Between a toy quadcopter's rotor shaft and its propeller sits an adapter that lets a parent change the propeller with a small screwdriver. Heights are from the top of the upper bronze bush's flange, 5 mm across. The shaft is 1.96 mm up to 1.9 mm, then 1.8 mm and knurled from 2.3 mm to its end at 9.1 mm. When the rotor is centred in its float, 0.15 mm must remain above the flange. The propeller's hub comes down to 2.9 mm, is 5.8 mm outside at its foot and 21 mm above the flange at its top; a 1.4 mm tapping screw crosses it at 17.7 mm. It passes 6.6 mN·m and 0.58 N of lift at 5,900 rpm, runs dry, and is needed 400,000 times a year.

The adapter rests on a bronze flange until the rotor lifts, grips a knurl and holds a screw thread. Acetal does all three, and moulding suits 400,000 pieces.

The blind bore ends 9.1 mm above the flange, so the shaft's end is the stop that sets the 0.15 mm gap. The bore is 1.76 mm over the 1.8 mm knurl, for about 6 mm of grip, and opens to 2.0 mm below to clear the journal.

A collar gives the propeller its shoulder. Above it, the spigot tapers from 4.1 to 3.75 mm, so the hub slides on easily and the part leaves its mould. A flat near the top drives the propeller: 6.6 mN·m makes about 5 N at its edge. The 1.1 mm cross hole, formed by a slide, lets the screw cut its thread here.

CAD program (build123d, mm):

```python
"""Propeller adapter. The shaft's axis is z, upward; the top of the upper bush's flange, the brief's datum, is at z = 12.3."""

import math
from functools import cache
from build123d import *

DRAFT = 1.0
SMALL_PILOT_D = 1.1
LEAD_IN = 0.3
PRESS = 0.04  # interference under the shaft's knurl
SHAFT_D = 2.0
SHAFT_TOP = 21.4
JOURNAL_TOP = 14.2
SHAFT_TIP_D = 1.8  # passes through the bushes with its knurl
BUSH_FLANGE_T = 0.5
UPPER_SEAT = 11.8
END_FLOAT = 0.15  # between flange and adapter when the rotor is centred; the adapter is pressed home on the shaft's end
HUB_Z = 15.2
HUB_D = 5.8
SPIGOT_D, SPIGOT_TIP_D, SPIGOT_TOP = 4.1, 3.75, 31.9
SPIGOT_FLAT = 1.3
SPIGOT_FLAT_Z = 27.4
CROSS_SCREW_Z = 30
ADAPTER_Z = UPPER_SEAT + BUSH_FLANGE_T + END_FLOAT


def lean(height, angle=DRAFT):
    """What a drafted face gains over that height."""
    return abs(height) * math.tan(math.radians(angle))


def turned(profile, at=(0, 0)):
    """The solid of revolution of a closed (radius, z) profile, about an upright axis."""
    with BuildPart() as solid:
        with BuildSketch(Plane.XZ):
            Polygon(*profile, align=None)
        revolve(axis=Axis.Z)
    return solid.part.moved(Pos(*at))


def post(d, root, tip, at=(0, 0), draft=DRAFT, chamfered=0.0):
    """A drafted round post from z = root to z = tip, where it is d across."""
    back = math.copysign(chamfered, root - tip)
    end = [(d / 2, tip + back), (d / 2 - chamfered, tip)] if chamfered else [(d / 2, tip)]
    return turned([(0, root), (d / 2 + lean(tip - root, draft), root), *end, (0, tip)], at)


def bore(d, mouth, end, at=(0, 0), lead=LEAD_IN, draft=0.0):
    """The room of a cored hole with a lead-in at its mouth, d across at half its depth."""
    more = lean(end - mouth, draft) / 2
    return turned([(0, mouth), (d / 2 + more + lead, mouth), (d / 2 + more, mouth + math.copysign(lead, end - mouth)), (d / 2 - more, end), (0, end)], at)


def block(x, y, root, tip, draft=DRAFT, corner=0.0):
    """A drafted block from z = root to z = tip, where it spans x and y (each from, to)."""
    more = lean(tip - root, draft)
    size = abs(x[1] - x[0]) + 2 * more, abs(y[1] - y[0]) + 2 * more
    with BuildPart() as solid:
        with BuildSketch(Plane((sum(x) / 2, sum(y) / 2, root), x_dir=(1, 0, 0), z_dir=(0, 0, tip - root))):
            RectangleRounded(*size, corner + more) if corner else Rectangle(*size)
        extrude(amount=abs(tip - root), taper=draft)
    return solid.part


def spigot(play):
    """The adapter's taper with its driving flat; with play, the propeller's bore."""
    with BuildPart() as solid:
        add(turned([(0, HUB_Z), (SPIGOT_D / 2 + play, HUB_Z), (SPIGOT_TIP_D / 2 + play, SPIGOT_TOP), (0, SPIGOT_TOP)]))
        add(block((-3, 3), (SPIGOT_FLAT + play + lean(SPIGOT_TOP - SPIGOT_FLAT_Z), 3), SPIGOT_TOP + 1, SPIGOT_FLAT_Z + 3 * play), mode=Mode.SUBTRACT)
    return solid.part


def cross_hole(d, start, end):
    """A hole along y at the height of the propeller's screw."""
    return post(d, end, start, draft=0).moved(Location((0, 0, CROSS_SCREW_Z), (-90, 0, 0)))


@cache
def make_propeller_adapter():
    with BuildPart() as adapter:
        add(post(HUB_D - 0.2, ADAPTER_Z, HUB_Z))
        add(spigot(0))
        chamfer(adapter.faces().sort_by(Axis.Z)[-1].edges(), LEAD_IN)
        add([bore(SHAFT_D, ADAPTER_Z, JOURNAL_TOP + 0.8), bore(SHAFT_TIP_D - PRESS, JOURNAL_TOP + 0.8, SHAFT_TOP, lead=0.1), cross_hole(SMALL_PILOT_D, -3, 3)], mode=Mode.SUBTRACT)
    return adapter.part


result = make_propeller_adapter()
```
